Disinfectant gets spilt on a robot's lid, around the opening where the mist comes out. This part keeps it from running down into the cabinet.

- A funnel's collar, 175 mm outside, rises through a 176 mm hole in the lid.
- Below the lid the funnel has a flat flange, 206 mm outside.
- Four round bosses stand on the flange, 7.5 mm in diameter and 2.8 mm high, evenly spaced on a 96 mm radius. The lid is screwed down on them, so the gap stays 2.8 mm.
- The lid is a 3 mm sheet and must not be bowed up between its screws.
- There is free room out to 250 mm in diameter.
- The lid comes off for service and goes back on the same part.
- One a robot, 100 a year.

The bosses fix the gap at 2.8 mm, so I choose the thickness from the squeeze. Closed-cell EPDM foam of 4 mm gives up 30%: enough to follow a slightly bowed lid, and soft enough not to bow it further. Closed cells don't soak up the spill.

The ring's bore is 175 mm, so it lies against the collar and shuts the gap at the lid's hole. Outside it measures 208 mm, 1 mm beyond the flange all round, which uses the flange's whole width.

Four 8 mm holes drop over the bosses. They keep the ring in place while the lid is lowered, so it needs no glue and can be changed. At least 4 mm of foam remains on either side of each hole.

It is laser cut from sheet.

CAD program (FreeCAD, mm):

```python
"""Funnel seal. Lies between the funnel's flange and the lid, and keeps spills on the lid out of the cabinet."""

import FreeCAD as App
import Part
from FreeCAD import Vector
from math import cos, radians, sin

THIN_FOAM = 4
OUTLET_X = -18
OUTLET_D = 175
FUNNEL_SCREW_R = 96
FUNNEL_FLANGE_R = 103
FUNNEL_SCREWS = [(OUTLET_X + FUNNEL_SCREW_R * cos(radians(a)), FUNNEL_SCREW_R * sin(radians(a))) for a in (45, 135, 225, 315)]


def holes(piece, d, places):
    """Holes in the piece: through it all."""
    box = piece.BoundBox
    return piece.cut([Part.makeCylinder(d / 2, box.ZLength + 2, Vector(x, y, box.ZMin - 1)) for x, y in places])


def pipe(d, wall, length):
    tube = Part.makeCylinder(d / 2, length)
    return tube.cut(Part.makeCylinder(d / 2 - wall, length + 2, Vector(0, 0, -1)))


seal = pipe(2 * FUNNEL_FLANGE_R + 2, FUNNEL_FLANGE_R + 1 - OUTLET_D / 2, THIN_FOAM)
seal = holes(seal, 8, [(x - OUTLET_X, y) for x, y in FUNNEL_SCREWS])

result = seal
Part.show(result)
```
